The hub takes a clutch disc's torque from six coil springs to the gearbox shaft. Heights run toward the gearbox, from the engine-side friction ring's contact face.

- Shaft: DIN 5480 W26 x 1 x 24, 25.8 mm over the tips and 23.8 at the roots. The hub slides on it.
- Springs: 22.5 mm across, 26 long, tangential on radius 41 every 60°, axes at 2.3 mm. The hub pushes their ends and holds them in at speed.
- Friction rings bear at 0 and 6 mm, out to radius 28; the smallest bore round the hub is 35.2 mm, the engine-side ring's, chamfered 0.5 mm at the flange. The other ring's bore is 35.5 mm, with a square edge.
- Six 9 mm pins on radius 56, midway between springs, must stop the hub after 5.5° each way.
- Torque up to 400 N m at 8,500 rpm.
- Room: 15 mm beyond each friction face near the shaft, radius 62 between the plates.
- Make 3,000 a year.

A spline that slides under load and a flange that meets steel pins both want a tough, hard material: 42CrMo4, forged, machined, then quenched and tempered. The bore runs right through, so the 24 grooves can be broached in one pass.

The barrel is 22.5 mm long, with 20.7 mm of full spline. Teeth 0.9 mm high then see 400,000 / (24 x 0.9 x 20.7 x 12.45) = 72 MPa on average. Outside it measures 35 mm, which fits the 35.2 mm bore and leaves 4.3 mm of wall over the grooves. Its 0.5 mm fillet at the flange fits inside the engine-side ring's chamfer. On the gearbox side the same fillet would reach 0.07 mm into the ring's square edge, and further once the ring shifts on the barrel. There it lies in a recess 0.5 mm deep, turned into the flange out to radius 19, so that the ring sits flat even with its bore against the barrel. The flange keeps 5.5 mm under the recess.

The flange is 6 mm thick, as the friction rings require, with a radius of 58. Its windows are 26 mm long to match the springs. The corners are relieved so that the coil ends sit flat, and the outer wall at radius 53 catches a spring after 0.75 mm.

Notches 10 mm wide, open at the rim, give the pins their 5.5° each way.

The part in FreeCAD (millimetres):

```python
"""Hub. Z runs toward the gearbox; the brief's height 0 lies at z = 39.2 (FLANGE_Z)."""

import FreeCAD as App
import Part
from FreeCAD import Vector
from math import cos, degrees, radians, sin

FRICTION_Z = 34
EDGE = 0.5
PAD_T = 1.3
PAD_BACK = 0.5
CARRIER_Z = FRICTION_Z + PAD_T + PAD_BACK
SPLINES, SPLINE_D, SPLINE_BORE = 24, 26.4, 24  # slides on a gearbox shaft DIN 5480 W26 x 1 x 24, whose tips are 25.8 and roots 23.8 across
SPLINE_GAP, SPLINE_ROOT, SPLINE_LEAD = 2.25, 0.75, 1.3  # a groove's width at the bore and at its bottom, 0.15 over the tooth's; straight flanks
HUB_D, HUB_Z0, HUB_Z1, HUB_NOSE = 35, 32.5, 55, 2.5
FLANGE_R, FLANGE_T = 58, 6
WASHER_T = 2
CONE_H = 1.4
SPRINGS, SPRING_R, SPRING_D, SPRING_L = 6, 41, 22.5, 26
WINDOW_R = 2.5
HUB_WINDOW = 24  # its outer wall backs the spring at speed
PIN_R = 56
PIN_D = 9
TWIST, NOTCH_W = 5.5, 10  # the damper's travel each way; springs and friction carry 355 N m at the stops
PIN_ANGLE = 180 / SPRINGS
NOTCH_ANGLE = TWIST - degrees((NOTCH_W - PIN_D) / 2 / PIN_R)
FLANGE_Z = CARRIER_Z + CONE_H + WASHER_T
AXIS = Vector(0, 0, 1)


def polar(r, angle):
    return Vector(r * cos(radians(angle)), r * sin(radians(angle)), 0)


def prism(edges):
    return Part.Face(Part.Wire(edges)).extrude(AXIS * HUB_Z1)


def hub_body():
    r, bore, top = HUB_D / 2, SPLINE_BORE / 2, FLANGE_Z + FLANGE_T
    profile = [
        (bore, HUB_Z0 + EDGE), (bore + EDGE, HUB_Z0), (r, HUB_Z0), (r, FLANGE_Z), (FLANGE_R, FLANGE_Z),
        (FLANGE_R, top), (r + 3 * EDGE, top), (r + 2 * EDGE, top - EDGE), (r, top - EDGE),  # recess that sinks the fillet below the ring's square edge
        (r, HUB_Z1), (bore + SPLINE_LEAD, HUB_Z1), (bore, HUB_Z1 - SPLINE_LEAD)]
    points = [Vector(x, 0, z) for x, z in profile]
    body = Part.Face(Part.makePolygon(points + points[:1])).revolve(Vector(0, 0, 0), AXIS, 360)

    def rims(shape):
        return [e for e in shape.Edges if isinstance(e.Curve, Part.Circle) and abs(e.Curve.Radius - r) < 1e-4]

    body = body.makeFillet(EDGE, [e for e in rims(body) if e.Curve.Center.z < HUB_Z1 - HUB_NOSE])
    return body.makeFillet(HUB_NOSE, [e for e in rims(body) if e.Curve.Center.z > HUB_Z1 - HUB_NOSE])


def spline_points():
    gap, root = degrees(SPLINE_GAP / SPLINE_BORE), degrees(SPLINE_ROOT / SPLINE_D)
    groove = (SPLINE_BORE, -gap), (SPLINE_D, -root), (SPLINE_D, root), (SPLINE_BORE, gap)
    return [polar(d / 2, 360 * k / SPLINES + a) for k in range(SPLINES) for d, a in groove]


def hub_window():
    seat = SPRING_L / 2 - WINDOW_R
    window = Part.makeBox(HUB_WINDOW, 2 * seat, HUB_Z1, Vector(SPRING_R - HUB_WINDOW / 2, -seat, 0))
    x0, x1 = SPRING_R - SPRING_D / 2, SPRING_R + SPRING_D / 2
    relief = prism([  # relieved corners leave the spring a flat seat
        Part.LineSegment(Vector(x0, -WINDOW_R, 0), Vector(x1, -WINDOW_R, 0)).toShape(),
        Part.Arc(Vector(x1, -WINDOW_R, 0), Vector(x1 + WINDOW_R, 0, 0), Vector(x1, WINDOW_R, 0)).toShape(),
        Part.LineSegment(Vector(x1, WINDOW_R, 0), Vector(x0, WINDOW_R, 0)).toShape(),
        Part.Arc(Vector(x0, WINDOW_R, 0), Vector(x0 - WINDOW_R, 0, 0), Vector(x0, -WINDOW_R, 0)).toShape(),
    ])
    reliefs = [relief.translated(Vector(0, y, 0)) for y in (-seat, seat)]
    return window.multiFuse(reliefs).removeSplitter()


def hub_notch():
    inner, outer = PIN_R - NOTCH_W / 2, PIN_R + NOTCH_W / 2
    start, end = PIN_ANGLE - NOTCH_ANGLE, PIN_ANGLE + NOTCH_ANGLE
    start_tip = polar(PIN_R, start) + polar(NOTCH_W / 2, start - 90)
    end_tip = polar(PIN_R, end) + polar(NOTCH_W / 2, end + 90)
    return prism([
        Part.Arc(polar(inner, start), polar(inner, PIN_ANGLE), polar(inner, end)).toShape(),
        Part.Arc(polar(inner, end), end_tip, polar(outer, end)).toShape(),
        Part.Arc(polar(outer, end), polar(outer, PIN_ANGLE), polar(outer, start)).toShape(),
        Part.Arc(polar(outer, start), start_tip, polar(inner, start)).toShape(),
    ])


points = spline_points()
hub = hub_body().cut(Part.Face(Part.makePolygon(points + points[:1])).extrude(AXIS * HUB_Z1))
window, notch = hub_window(), hub_notch()
for k in range(SPRINGS):
    angle = 360 * k / SPRINGS
    hub = hub.cut(window.rotated(Vector(0, 0, 0), AXIS, angle))
    hub = hub.cut(notch.rotated(Vector(0, 0, 0), AXIS, angle))

result = hub.removeSplitter()
Part.show(result)
```
